Each plug-in arm of our drone has an electrical joint, and both halves use this same insulator: twelve per aircraft, 1,800 a year.

It holds three knurled contacts with 5 mm bodies, their centres on a 6.5 mm radius at 0°, 120° and 240°. Two carry 30 A at 45.6 V and one carries signals. It sits in a metal bore of 25 mm, 12 mm deep, against a shoulder with a 23 mm opening. M3 set screws come in through the metal, halfway along, at 45° and -45° in one half and at 45° only in the other; their tips stop about 10.3 mm from the axis. The contacts must line themselves up when the halves meet, and must not carry the arm's load. Damp air gets in when the arms are off.

The contacts have to find each other, so the carrier floats. At 24.7 mm in a 25 mm bore it can shift slightly, and the same 0.3 mm gives nylon room to swell. The set screws enter blind 3.2 mm holes whose floors lie 9.2 mm from the axis. The tips stop 1.1 mm short, so the screws retain the carrier and never clamp it.

Thirty amps next to metal calls for an insulator that will not feed a fire, hence flame-retardant PA6. The three through holes are 4.9 mm, 0.1 mm under the contacts, so the knurls bite. Neighbouring contacts are 6.3 mm apart.

It is a plain disc 12 mm long with 0.5 mm chamfers, the depth of its seat. Turning from bar and drilling in a jig suit 1,800 a year, and one shape for both halves needs only one jig.

The part in build123d (millimetres):

```python
"""Contact carrier."""

import math
from build123d import *

CARRIER_D = 24.7
CARRIER_L = 12
CARRIER_PIN_D = 3.2
CARRIER_PIN_R = 9.2
CONTACT_D = 5
CONTACT_R = 6.5
CONTACT_GRIP = 0.1
CONTACT_ANGLES = (120, 0, 240)  # signal, plus, minus
PIN_ANGLES = (45, -45)
LEAD = 0.5  # lead-in chamfers


def sin(angle):
    return math.sin(math.radians(angle))


def cos(angle):
    return math.cos(math.radians(angle))


def polar(r, angle):
    return r * cos(angle), r * sin(angle)


CONTACTS = [polar(CONTACT_R, a) for a in CONTACT_ANGLES]
ON_BASE = (Align.CENTER, Align.CENTER, Align.MIN)


def radial(r, z, angle):
    """A place on a cylinder about Z, its own Z pointing outward."""
    return Rot(0, 0, angle) * Pos(r, 0, z) * Rot(0, 90, 0)


with BuildPart() as part:
    Cylinder(CARRIER_D / 2, CARRIER_L)
    chamfer(part.edges().filter_by(GeomType.CIRCLE), LEAD)
    with Locations(CONTACTS):
        Hole((CONTACT_D - CONTACT_GRIP) / 2)
    with Locations([radial(CARRIER_PIN_R, 0, a) for a in PIN_ANGLES]):
        Cylinder(CARRIER_PIN_D / 2, 6, align=ON_BASE, mode=Mode.SUBTRACT)

result = part.part
```
